Left wall of a small tracked robot: it holds five wheel axles and a gearmotor, and carries the deck.

- Datum: x = 0 at mid-deck, front negative; z = 0 at the floor; y from the wall's inner face, inward positive.
- Axles, each on an M4 screw, on the outer face, with a hexagonal foot 13 mm across flats: (-115.1, 63.1), then z = 29 at x = -64.5, -9.5, 45.5 and 100.5. The last must shift enough to take up one 7.5 mm link of track.
- Gearmotor on the inner face: 12 mm boss at (-33.5, 78.5); M3 threads on a 31 mm circle about (-33.5, 71.5), at 30, 150, 210 and 330°.
- Deck underside at z = 107.5. M3 holes in it at x = ±59.5 and ±31, y = 7, and at x = ±53 and ±38, y = 12.
- A stalled track pulls an end axle with up to 100 N, 33 mm outside the wall.
- Must pass over 15 mm thresholds. Low mass matters. 2,000 a year.

The end axles decide the thickness. The front one stands on an arm about 27 mm deep beside its foot, and 100 N at 34.5 mm from mid-wall bends it: 3,450 / (27 x 3²/6) = 85 MPa. In 2 mm sheet that would be 189 MPa, practically the 193 MPa yield of 5052-H32, so the plate is 3 mm. The arm deepens toward the body, where the moment is carried on.

It is laser-cut and bent. Two tabs, each 47.5 mm long, turn inward under the deck. The deck's holes over them are drilled through after bending, so they line up whatever the bend does.

The last axle has a slot instead of a hole, with 1.5 mm of travel forward and 4.5 back. Moving an axle 6 mm takes up nearly 12 mm of track, more than one link. A round hole pilots the motor's boss, and four 3.4 mm holes take its screws. The lower edge lies at 21 mm, clear of a threshold. There is also a block of ten M3 clearance holes.

CAD program (FreeCAD, mm):

```python
"""Left side plate. Its inner face lies on y = 0."""

import FreeCAD as App
import Part
from FreeCAD import Vector
from math import cos, radians, sin, tan

DECK_T, DECK_TOP = 2.5, 110
DECK_SCREW_X, DECK_SCREW_Y = 59.5, 70
SPARE_SCREW_X = 31
M3_HOLE = 3.2
M4_HOLE = 4.3
M3_FREE = 3.4  # ISO 273 medium, for the motor's and the tabs' screws
QUARTER_HOLES = [(85.5, 67), (DECK_SCREW_X, DECK_SCREW_Y), (SPARE_SCREW_X, DECK_SCREW_Y), (10, DECK_SCREW_Y),
                 (DECK_SCREW_X, 46), (SPARE_SCREW_X, 46), (53, 65), (38, 65), (53, 51), (38, 51)]
SLOT_W = 3.2
WALL_Y = 80  # outer face, from the robot's middle, as are the deck's holes above
WALL_HALF, WALL_BOTTOM = 70, 21
WALL_T, WALL_RADIUS = 3, 4  # the arms bear a stalled track's pull
TAB_W, TAB_GAP, TAB_CORNER = 20, 45, 3  # width and corners
SILL_BEND = 30  # between the tabs the wall ends so far round its bend
NOSE_R, KNEE_R, NECK_R = 8, 10, 12
ARM_RISE, ARM_FALL = 17, 41  # slopes of the idler's arm
TAIL_R, TAIL_RISE = 15, 20
GRID_AT, GRID_PITCH, GRID_COUNT = (24, 82), 8, (5, 2)
ARM_SLOT_X, ARM_SLOT_Z, ARM_SLOT_L, ARM_SLOT_LEAN = (-87.5, -78.5, -69.5), 52, 16, 102
TAKE_IN, TAKE_UP = 1.5, 4.5  # the last wheel slides so far forward and back: 12 of track, more than one link
WHEEL_Z = 29
WHEEL_X = -64.5
WHEEL_PITCH = 55
ROAD_WHEELS = 4
IDLER_REACH, IDLER_RISE = 61, 34
SPROCKET_X, SPROCKET_Z = -33.5, 78.5
GEARBOX_PCD = 31
SHAFT_OFFSET = 7
BOSS_D = 12
MOTOR_SCREWS = (30, 150, 210, 330)


def polar(r, angle):
    return Vector(r * cos(radians(angle)), 0, r * sin(radians(angle)))


ROAD = [Vector(WHEEL_X + k * WHEEL_PITCH, 0, WHEEL_Z) for k in range(ROAD_WHEELS)]
IDLER = ROAD[0] + polar(IDLER_REACH, 180 - IDLER_RISE)
AXLES = [IDLER, *ROAD]

BEND_Z = DECK_TOP - DECK_T - WALL_T - WALL_RADIUS  # where the wall starts to bend
WALL_AXIS = (Vector(0, WALL_RADIUS, BEND_Z), Vector(-1, 0, 0))
TAB_L = WALL_HALF - TAB_GAP / 2
TAB_X = (WALL_HALF + TAB_GAP / 2) / 2
TAB_HOLES = [Vector(s * x, WALL_Y - WALL_T - y, DECK_TOP - DECK_T) for x, y in QUARTER_HOLES
             if abs(x - TAB_X) < TAB_L / 2 and y > WALL_Y - TAB_W for s in (-1, 1)]


def wall_hole(centre, d):
    """A round hole's cutter, through the wall."""
    return Part.makeCylinder(d / 2, WALL_T, centre, Vector(0, -1, 0))


def wall_slot(centre, travel, width, angle=0):
    """A slot's cutter, through the wall; travel is between the centres of its ends."""
    along, end, side = polar(travel / 2, angle), polar(width / 2, angle), polar(width / 2, angle + 90)
    a, b = centre - along, centre + along
    outline = Part.Wire([
        Part.LineSegment(a - side, b - side).toShape(),
        Part.Arc(b - side, b + end, b + side).toShape(),
        Part.LineSegment(b + side, a + side).toShape(),
        Part.Arc(a + side, a - end, a - side).toShape(),
    ])
    return Part.Face(outline).extrude(Vector(0, -WALL_T, 0))


def make_wall():
    """The upright part of a side plate, up to the start of its bend."""
    slot = ROAD[-1] + Vector((TAKE_UP - TAKE_IN) / 2, 0, 0)
    stern = Vector(slot.x, 0, WALL_BOTTOM + TAIL_R)
    upper = IDLER + polar(NOSE_R, 90 + ARM_RISE)
    lower = IDLER + polar(NOSE_R, 270 - ARM_FALL)
    tail = stern + polar(TAIL_R, 90 - TAIL_RISE)
    front_neck = Vector(-WALL_HALF, 0, upper.z + (-WALL_HALF - upper.x) * tan(radians(ARM_RISE)))
    rear_neck = Vector(WALL_HALF, 0, tail.z + (tail.x - WALL_HALF) * tan(radians(TAIL_RISE)))
    knee = Vector(lower.x + (lower.z - WALL_BOTTOM) / tan(radians(ARM_FALL)), 0, WALL_BOTTOM)
    heel = Vector(stern.x, 0, WALL_BOTTOM)

    top = Part.makePolygon([tail, rear_neck, Vector(WALL_HALF, 0, BEND_Z), Vector(-WALL_HALF, 0, BEND_Z),
                            front_neck, upper])
    nose = Part.Arc(upper, IDLER - Vector(NOSE_R, 0, 0), lower).toShape()
    bottom = Part.makePolygon([lower, knee, heel])
    rear = Part.Arc(heel, stern + Vector(TAIL_R, 0, 0), tail).toShape()
    outline = Part.Wire(top.Edges + [nose] + bottom.Edges + [rear])
    wall = Part.Face(outline).extrude(Vector(0, -WALL_T, 0))

    for corner, r in ((front_neck, NECK_R), (rear_neck, NECK_R), (knee, KNEE_R)):
        middle = corner - Vector(0, WALL_T / 2, 0)
        wall = wall.makeFillet(r, [e for e in wall.Edges if e.CenterOfMass.distanceToPoint(middle) < 0.01])

    cutters = [wall_hole(axle, M4_HOLE) for axle in AXLES[:-1]]
    cutters.append(wall_slot(slot, TAKE_IN + TAKE_UP, M4_HOLE))
    sprocket = Vector(SPROCKET_X, 0, SPROCKET_Z)
    cutters.append(wall_hole(sprocket, BOSS_D + 0.3))  # pilots the gearbox's boss
    gearbox = sprocket - Vector(0, 0, SHAFT_OFFSET)
    cutters += [wall_hole(gearbox + polar(GEARBOX_PCD / 2, angle), M3_FREE) for angle in MOTOR_SCREWS]
    for i in range(GRID_COUNT[0]):
        for k in range(GRID_COUNT[1]):
            x = GRID_AT[0] + (i - (GRID_COUNT[0] - 1) / 2) * GRID_PITCH
            z = GRID_AT[1] + (k - (GRID_COUNT[1] - 1) / 2) * GRID_PITCH
            cutters.append(wall_hole(Vector(x, 0, z), M3_HOLE))
    cutters += [wall_slot(Vector(x, 0, ARM_SLOT_Z), ARM_SLOT_L - SLOT_W, SLOT_W, ARM_SLOT_LEAN) for x in ARM_SLOT_X]
    return wall.cut(cutters)


def make_bend():
    """The bend from the wall to its tabs, cut short between them."""
    start = Part.makePlane(2 * WALL_HALF, WALL_T, Vector(-WALL_HALF, -WALL_T, BEND_Z))
    bend = start.revolve(*WALL_AXIS, 90)
    size = 2 * (WALL_RADIUS + WALL_T)
    gap = Part.makeBox(TAB_GAP, size, size, Vector(-TAB_GAP / 2, WALL_RADIUS - size, BEND_Z))
    return bend.cut(gap.rotated(*WALL_AXIS, SILL_BEND))


def make_tab(x):
    """A tab under the deck, running toward +y from the end of its bend."""
    tab = Part.makeBox(TAB_L, TAB_W - WALL_T - WALL_RADIUS, WALL_T,
                       Vector(x - TAB_L / 2, WALL_RADIUS, BEND_Z + WALL_RADIUS))
    corners = [e for e in tab.Edges
               if e.BoundBox.ZLength > WALL_T / 2 and e.CenterOfMass.y > WALL_RADIUS + 1]
    return tab.makeFillet(TAB_CORNER, corners)


plate = make_wall().multiFuse([make_bend(), make_tab(-TAB_X), make_tab(TAB_X)]).removeSplitter()
plate = plate.cut([Part.makeCylinder(M3_FREE / 2, WALL_T, hole, Vector(0, 0, -1)) for hole in TAB_HOLES])

result = plate
Part.show(result)
```
